Design the support for a belt-driven cooling fan on the front of a diesel engine, 60 a year. The origin is where the fan's axis meets the block's front face; x points forward, z up.

The shaft runs at 1670 rpm in two sealed 6208 bearings (80 mm outside, 18 mm wide), at x = 42 to 60 and 138 to 156. Two V-belts pull down at x = 213 with about 1.1 kN, an estimate to be tested. The 6.5 kg fan sits at x = 339.

The block has four M12 threads at y = ±72, z = -30 and -100. A flat boss at x = 72, y = -28, z = -123 can take an upright thrust.

The 860 mm fan has only 10 mm of room in its ring, which belongs to a separately mounted radiator. So the axis must adjust 5 mm up and down. Stay within y = ±110, above z = -126, and behind the pulley's rim at x = 172.

Two bearings must stay in line while belts and fan pull from beyond them, and the whole unit must move up and down. A tapering iron barrel on a flange does it, sand-cast over one 70 mm core.

Both 80 mm seats are bored in one cut, so they share an axis. The rear bearing stops at a shoulder, where the bore narrows to 70 mm; a circlip holds the front one.

At that shoulder the belts and fan bend the barrel with about 210 N·m. Its section, 104 mm outside and 80 mm inside, has a modulus of 72,000 mm³, so the stress is 3 MPa. Cast iron is ample. A 14 mm rib ties the barrel to the flange and to a shelf below.

The four bolt holes are upright slots with 5 mm of travel each way. An M12 screw through the shelf stands on the block's boss and sets the height before the bolts are tightened.

Over a slot 13.5 mm wide, a plain M12 hexagon head bears on only 20 mm². A bolt tightened to 40 kN would press there with 2000 MPa, and cast iron bears about 850. So each head sits on a hardened washer, 24 mm across and 3 mm thick, which fits the 25 mm spot faces and brings the pressure down to about 230 MPa. Through this washer and 16 mm of flange, an M12 x 35 screw still enters the block by 16 mm.

The flange's lower edge is at z = -119. Lowered by 5 mm, it stays 2 mm above the limit of -126; an edge at -121 would reach the limit, with no clearance for a rough casting. The shelf's underside is at z = -115, which leaves room for the 2.5 mm fillet between shelf and flange. The two lower spot faces run out through the flange's edge, as a lip of only about 0.5 mm would otherwise stay below them.

CAD program (CadQuery, mm):

```python
"""Fan bracket.

Here x runs rearward, and the block's front face is at x = -520; z = 0 is the fan's axis.
The brief's x is -520 - x, and its y is -y.
"""

import cadquery as cq

FAN_Z = 455  # fan axis above the crank
DRAFT = 1.2
CAST_FILLET = 2.5
CLEAR = {4: 4.5, 5: 5.5, 6: 6.6, 8: 9, 10: 11, 12: 13.5, 16: 17.5, 24: 26}  # clearance holes
BOTH = (-1, 1)


def section(x, z=0):
    """A workplane across the fan axis, with y and z as its local axes."""
    return cq.Workplane("YZ", origin=(x, 0, z))


def rounded(width, height, radius):
    return cq.Sketch().rect(width, height).vertices().fillet(radius)


BLOCK_FRONT = -520
FAN_BRACKET_BOLTS = [(s * 72, z - FAN_Z) for s in BOTH for z in (355, 425)]  # y, z
JACK_SEAT = (-592, 28, 332 - FAN_Z)  # under the fan bracket's jack screw
FAN_BEARINGS = (-676, -580)  # front faces
FAN_SEAT = 79.98  # 80 N7, for bearings 6208
FAN_NOSE, FAN_CORE, FAN_RIB = FAN_BEARINGS[0] - 8, 70, 14


def drafted(profile, length, draft=DRAFT):
    """Extrudes a profile on the block front towards -x, narrowing on the way."""
    return profile.extrude(length, taper=draft).mirror("YZ", (BLOCK_FRONT, 0, 0))


def fan_bracket_casting():
    length = BLOCK_FRONT - FAN_NOSE

    # rib, with its lower front corner cut away
    rib = drafted(section(BLOCK_FRONT, -70).rect(FAN_RIB, 80), 140)
    corner = (
        cq.Workplane("XZ", origin=(0, -20, 0))
        .polyline([(-596, -116), (-662, -42), (-662, -116)])
        .close()
        .extrude(-40)
    )
    # foot and flange; lowered by 5, the flange stays 2 above its limit
    foot = drafted(section(BLOCK_FRONT, -108.5).placeSketch(rounded(94, 13, 4)), 98)
    flange = drafted(section(BLOCK_FRONT, -63.5).placeSketch(rounded(184, 111, 16)), 18, 3)
    bracket = rib.cut(corner).union(foot).union(flange)

    # hollows between rib, foot and flange
    bracket = bracket.edges(
        cq.selectors.BoxSelector((-608, -48, -118), (-537, 48, -29), boundingbox=True)
    ).fillet(CAST_FILLET)

    # bearing tube, and the hollows around it
    tube = drafted(section(BLOCK_FRONT).circle(106 / 2), length)
    bracket = bracket.union(tube)
    bracket = bracket.edges(
        cq.selectors.BoxSelector((-656, -53.5, -53.5), (-519, 53.5, -7), boundingbox=True)
    ).fillet(CAST_FILLET)

    # the hollow turns over the flange's top edge alike on both sides of the tube
    turn = cq.Workplane("XY").box(40, 20, 18, centered=False).translate((-550, 45, -20))
    mirrored = bracket.intersect(turn).mirror("XZ")
    bracket = bracket.cut(turn.mirror("XZ")).union(mirrored)

    return bracket.cut(section(BLOCK_FRONT).circle(FAN_CORE / 2).extrude(-length))


front, rear = FAN_BEARINGS
bracket = fan_bracket_casting()
bracket = bracket.cut(section(FAN_NOSE).circle(FAN_SEAT / 2).extrude(rear + 18 - FAN_NOSE))
bracket = bracket.cut(section(front - 2.65).circle(83.5 / 2).extrude(2.65))

# to centre the fan
bracket = bracket.cut(
    section(BLOCK_FRONT - 16)
    .pushPoints(FAN_BRACKET_BOLTS)
    .slot2D(10 + CLEAR[12], CLEAR[12], 90)
    .extrude(16)
)
# spot faces for hardened washers, 24 across and 3 thick
for dz in (-5, 0, 5):
    bracket = bracket.cut(
        section(BLOCK_FRONT - 18, dz).pushPoints(FAN_BRACKET_BOLTS).circle(25 / 2).extrude(2)
    )
# the lower two run out through the flange's edge, so that no thin lip stays
bracket = bracket.cut(
    section(BLOCK_FRONT - 18, -10).pushPoints(FAN_BRACKET_BOLTS[::2]).circle(25 / 2).extrude(2)
)

bracket = bracket.cut(cq.Workplane("XY", origin=JACK_SEAT).circle(12 / 2).extrude(22))

result = bracket
```
